The right front leg of a toy spider only imitates walking: a lever swings it about a vertical pivot by 7° each way, 3.3 times a second, while hidden wheels carry the toy. The lever's socket lies level, 12 mm above the floor, and points 44° forward of straight sideways; measured from the pivot it runs from 4.1 mm to a mouth at 13 mm that is 9.4 mm across outside, its bore is 7 mm with an upright flat 2.7 mm from the axis on the rear side, and windows 5.4 mm wide open it above and below from 4.9 to 7.7 mm. The foot should end about 120 mm out and must never touch the floor although the lever can tip by 0.9°, nothing may stand higher than 85 mm, children will pull with 15 N, the leg must spring back after weeks squashed in a parcel, its look is black and furry, and 50,000 are made a year.

Being squashed and springing back rules out a hard plastic, so the leg is moulded solid in TPE of 40 Shore D and flocked. It weighs about 13 g.

From the socket it climbs to a knee about 80 mm up (84 mm at its top), runs outward and drops to a blunt foot 8.5 mm above the floor. Tipping costs 0.015 × 122 = 1.8 mm, and the rest is for sag. The limb tapers from 10.6 to 7 mm, which keeps mass away from the swinging end.

The peg is 0.1 mm a side larger than its bore, so it sits without rattle, and its flat stops the leg from rolling over. Two barbs, 5 mm wide, spring into the windows. With about 8 mm² between them, 15 N gives 1.9 MPa. A 0.5 mm fillet eases the corner where peg meets limb, and one dot on the flat marks it as a front leg.

The part in CadQuery (millimetres):

```python
"""Right leg 1, as it stands in the toy: the floor is z = 0, -y is forward, and the pivot is at x = -23.3, y = -28.
It is drawn at the front end of its swing, 51 degrees forward of straight sideways."""

import math
import cadquery as cq

LEAD_IN = 0.5
GRIP = 0.1
ROOT_Z = 12
YAW, ROLL, TURN = -44, 9, -20
JOINTS = [(31, 26), (59, 81), (95, 75), (127, 51), (122, 11)]
LEG_BENDS = (6.5, 14, 9, 100, 19)
LEG_GIRTH = [(0, 4.8), (0.03, 5.3), (0.15, 5.3), (0.55, 4.6), (1, 3.5)]  # share of the length, radius
FOOT_EDGE = 2.4
SOCKET_END, ROOT_STRAIGHT = 13, 3
LEG_PEG = (7, 2.7)
PEG_L = 8.5
BARB_X, BARB_W, BARB_H = (5.1, 7.5), 5, 0.8  # two barbs on each leg's peg spring into windows of its lever
DOT_R, DOT_DEPTH = 0.6, 0.3  # one to four dots tell which leg and lever belong together

THROW = 1.25
LINK_X = 13
PIVOT = (23.3, -28)
SOCKET_D = 9.4


def girth_at(share, girth):
    for (a, r0), (b, r1) in zip(girth, girth[1:]):
        if share <= b:
            return r0 + (r1 - r0) * (share - a) / (b - a)
    return girth[-1][1]


def limb(corners, bends, girth):
    """A round limb along a centre line: it tapers between the bends, and ends blunt."""
    ways = [(b - a).normalized() for a, b in zip(corners, corners[1:])]
    angles = [u.getAngle(v) for u, v in zip(ways, ways[1:])]
    backs = [0, *(radius * math.tan(angle / 2) for radius, angle in zip(bends, angles)), 0]
    straights = [(b - a).Length - backs[i] - backs[i + 1] for i, (a, b) in enumerate(zip(corners, corners[1:]))]
    arcs = [radius * angle for radius, angle in zip(bends, angles)]
    total = sum(straights) + sum(arcs)
    shares = [0, *((sum(straights[: i + 1]) + sum(arcs[:i]) + arcs[i] / 2) / total for i in range(len(arcs))), 1]
    radii = [girth_at(share, girth) for share in shares]

    body = cq.Workplane()
    for i, (way, length) in enumerate(zip(ways, straights)):
        start = corners[i] + way * backs[i]
        straight = (
            cq.Workplane(cq.Plane(start, way, way.cross(cq.Vector(1, 2, 0))))
            .polyline([(0, 0), (length, 0), (length, radii[i + 1]), (0, radii[i])])
            .close()
            .revolve(360, (0, 0), (1, 0))
        )
        body = body.union(straight)
        if i < len(bends):
            bend = (
                cq.Workplane(cq.Plane(start + way * length, way.cross(ways[i + 1]), way))
                .circle(radii[i + 1])
                .revolve(math.degrees(angles[i]), (0, -bends[i]), (1, -bends[i]))
            )
            body = body.union(bend)
    return body.faces(cq.selectors.NearestToPointSelector(corners[-1].toTuple())).edges().fillet(FOOT_EDGE)


def peg(plane, size, length, more=0):
    """The keyed peg, along the plane's normal; the flat faces the plane's x."""
    d, flat = size
    key = cq.Workplane(plane).moveTo(flat + more + d / 2, 0).rect(d, 2 * d).extrude(length)
    return cq.Workplane(plane).circle(d / 2 + more).extrude(length).cut(key)


def make_leg():
    """The origin is the leg's pivot, and x runs out along its peg."""
    corners = [cq.Vector(reach, 0, z - ROOT_Z) for reach, z in JOINTS]
    hip, knee = corners[:2]
    femur = cq.Location(hip, knee - hip, TURN)
    corners[2:] = [cq.Vector(*(femur * cq.Location(c - hip)).toTuple()[0]) for c in corners[2:]]
    root = [cq.Vector(SOCKET_END, 0, 0), cq.Vector(SOCKET_END + ROOT_STRAIGHT, 0, 0)]
    flat = cq.Vector(0, math.cos(math.radians(ROLL)), -math.sin(math.radians(ROLL)))

    leg = limb(root + corners, LEG_BENDS, LEG_GIRTH)
    leg = leg.union(peg(cq.Plane((SOCKET_END - PEG_L, 0, 0), flat, (1, 0, 0)), LEG_PEG, PEG_L, GRIP))
    shoulder = leg.faces("|X").faces(">X").val()
    leg = leg.newObject(shoulder.innerWires()[0].Edges()).fillet(LEAD_IN)
    leg = leg.faces("<X").edges().chamfer(0.4)

    barbs = cq.Workplane(
        obj=cq.Solid.makeCone(LEG_PEG[0] / 2, LEG_PEG[0] / 2 + BARB_H, BARB_X[1] - BARB_X[0])
    ).intersect(cq.Workplane().box(BARB_W, 2 * SOCKET_D, PEG_L))
    barb_place = cq.Location(cq.Plane((BARB_X[0], 0, 0), flat, (1, 0, 0)))
    leg = leg.union(cq.Workplane(obj=barbs.val().moved(barb_place)))

    dot = cq.Vector(BARB_X[1], 0, 0) + flat * (LEG_PEG[1] + GRIP + DOT_R - DOT_DEPTH)
    return leg.cut(cq.Workplane("XY", origin=dot.toTuple()).sphere(DOT_R))


# How far the leg stands from straight sideways
angle = math.radians(YAW) - math.asin(THROW / (PIVOT[0] - LINK_X))
leg_way = (-math.cos(angle), math.sin(angle), 0)
on_pivot = cq.Location(cq.Plane((-PIVOT[0], PIVOT[1], ROOT_Z), leg_way, (0, 0, 1))) * cq.Location(
    (0, 0, 0), (1, 0, 0), -ROLL
)

result = cq.Workplane(obj=make_leg().mirror("XZ").val().moved(on_pivot))
```
